In a mower's blade clutch, a magnet pulls this disc 0.5 mm onto a spinning rotor, and friction then drives the pulley. Radii are from the shaft's axis, angles as seen from the pulley.
- The rotor's flat face reaches 57 mm. Rows of 3.5 mm slots at 30.8, 42.4 and 53.8 mm divide it. The flux, about 1.2 mWb, must cross the friction face six times.
- Torque: 80 N m, passed to three leaf springs by 5 mm rivets at 37.5 mm radius, 120° apart. Nothing but the disc may rub until 1 mm has worn away.
- Three more rivets, with 8 mm heads, are put in through the disc at 35.5 mm radius, each 92° clockwise from a spring rivet.
- With the current off, the back of the rim rests on brake shoes that begin at 62 mm.
- Room: from the hub, 42.8 mm across, out to 67.4 mm radius.
- Dry running, in wet grass. 60,000 a year.

Six crossings need slots that lie between the rotor's. Two rows, at 36.6 and 48.1 mm radius, split the disc into three rings, and the flux has to weave from rotor to disc and back.

Soft steel sheet carries flux well and suits a progressive die. The friction face is then ground flat. At 30.8 mm radius the 3.3 mm thickness offers 2π x 30.8 x 3.3 = 639 mm², so 1.2 mWb gives 1.9 T, below the 2.1 T at which soft steel saturates.

Bridges let flux leak past the slots, so the outer row has only three, 5 mm wide. If all 80 N m crossed them, they would see 34 MPa in shear. The inner bridges are 11 mm wide, because each holds a rivet in a 9.6 mm countersink. That lets the rivet's head sit 1 mm below the friction face.

The inner slots widen to 9 mm where the 8 mm rivet heads pass. The disc reaches 65.5 mm, which gives the shoes 3.5 mm of rim.

The model, in CadQuery:

```python
"""Armature."""

from math import cos, degrees, radians, sin
import cadquery as cq

ROTOR_Z, GAP = 42.5, 0.5  # friction face, and the armature's stroke
SLOT_W = 3.5
ARMATURE_R, ARMATURE_T, ARMATURE_Z = 65.5, 3.3, ROTOR_Z + GAP
OUTER_ROW, ARMATURE_SLOTS, BRIDGE, FIRST_BRIDGE = 48.1, 3, 5, 30
ARMATURE_BORE, INNER_ROW, INNER_BRIDGE = 50, 36.6, 11
SPRINGS, SPRING_ANGLE, SPRING_SPAN = 3, 208, 92  # in tension when the engine turns anticlockwise, seen from the pulley
ARMATURE_RIVET_R, PULLEY_RIVET_R, ACCESS_D = 37.5, 35.5, 9
RIVET_HOLE = 5.2
COUNTERSINK = 9.6


def polar(r, angle):
    return r * cos(radians(angle)), r * sin(radians(angle))


ARMATURE_RIVETS = [polar(ARMATURE_RIVET_R, SPRING_ANGLE + i * 360 / SPRINGS) for i in range(SPRINGS)]
PULLEY_RIVETS = [polar(PULLEY_RIVET_R, SPRING_ANGLE - SPRING_SPAN + i * 360 / SPRINGS) for i in range(SPRINGS)]


def slot_row(count, r, bridge_at, bridge):
    """Evenly spaced arc slots that steer the flux."""
    pitch, between = 360 / count, degrees((bridge + SLOT_W) / r)
    r_in, r_out = r - SLOT_W / 2, r + SLOT_W / 2
    row = cq.Workplane("XY", origin=(0, 0, ARMATURE_Z))
    for i in range(count):
        start = bridge_at + i * pitch + between / 2
        end = start + pitch - between
        middle = (start + end) / 2
        row = (
            row.moveTo(*polar(r_out, start))
            .threePointArc(polar(r_out, middle), polar(r_out, end))
            .tangentArcPoint(polar(r_in, end), relative=False)
            .threePointArc(polar(r_in, middle), polar(r_in, start))
            .tangentArcPoint(polar(r_out, start), relative=False)
            .close()
        )
    return row.extrude(ARMATURE_T)


def armature_slots():
    """The inner row has its bridges at the rivets, and widens where the pulley's rivets are reached."""
    access = (
        cq.Workplane("XY", origin=(0, 0, ARMATURE_Z))
        .pushPoints(PULLEY_RIVETS)
        .circle(ACCESS_D / 2)
        .extrude(ARMATURE_T)
    )
    inner = slot_row(ARMATURE_SLOTS, INNER_ROW, SPRING_ANGLE, INNER_BRIDGE).union(access)
    return slot_row(ARMATURE_SLOTS, OUTER_ROW, FIRST_BRIDGE, BRIDGE).union(inner)


armature = (
    cq.Workplane("XY", origin=(0, 0, ARMATURE_Z))
    .circle(ARMATURE_R)
    .circle(ARMATURE_BORE / 2)
    .extrude(ARMATURE_T)
    .cut(armature_slots())
)

# countersunk from below, where the workplane's y is reversed
armature = (
    armature.faces("<Z")
    .workplane(origin=(0, 0, ARMATURE_Z))
    .pushPoints([(x, -y) for x, y in ARMATURE_RIVETS])
    .cskHole(RIVET_HOLE, COUNTERSINK, 90)
)

result = armature
```
